Steel pipe supports must be screwed to a tank's front wall without a screw entering the wet sheet. Design the block that goes between. The wall is PP, flat and upright. The support is a channel 41.3 mm wide and 304.8 mm long, standing upright, with its middle 200 mm above the top of the tank's base. Two M8 × 25 screws, 228.6 mm apart and centred on the channel, pass through a 1.6 mm washer and 10 mm holes in the channel's 2.7 mm back.

The load is 300 N downward, 58 mm out from the block's outer face. The screws are tightened to 2 N·m. Keep 30 mm above the base clear for its weld. The block's outer face may stand up to 30 mm from the wall. Temperature is 15 to 60 °C, with splashes of dilute acid and caustic. Sixty a year.

The block is welded to the wall, so it is PP too. It is sawn from strip, drilled and tapped M8 directly, without inserts.

Thickness comes from the screws. Below the washer and the channel's back, 25 − 1.6 − 2.7 = 20.7 mm of screw enters the pad. At 25.4 mm thick, the pad leaves 4.7 mm between the screw's tip and the wall, and the thread is more than two diameters long, which soft plastic needs.

The load tips the support with 300 N × 58 mm = 17.4 N·m. Over 228.6 mm between screws that is a pull of about 76 N, small beside the tightening force.

The face is 317.5 × 44.45 mm, slightly larger than the channel all round, so the steel bears on the pad over its full back. The long edges also give a long weld. Its foot ends 41 mm above the base, clear of the weld there.

The part in build123d (millimetres):

```python
"""Pad. Takes the strut's screws, so that none pierces the wet wall.

Drawn lying on its wall side, z = 0, with +y upward on the tank; the origin is 200 mm above the top of the base.
"""

from build123d import *

IN = 25.4
PAD_L, PAD_W, PAD_T = 12.5 * IN, 1.75 * IN, 1 * IN
STRUT_SCREW = 8
SCREW_SPAN = 9 * IN
UP = (Align.CENTER, Align.CENTER, Align.MIN)
SCREW_Y = (-SCREW_SPAN / 2, SCREW_SPAN / 2)

with BuildPart() as pad:
    Box(PAD_W, PAD_L, PAD_T, align=UP)
    with Locations(*[(0, y) for y in SCREW_Y]):
        Hole(STRUT_SCREW / 2)  # M8

result = pad.part
```
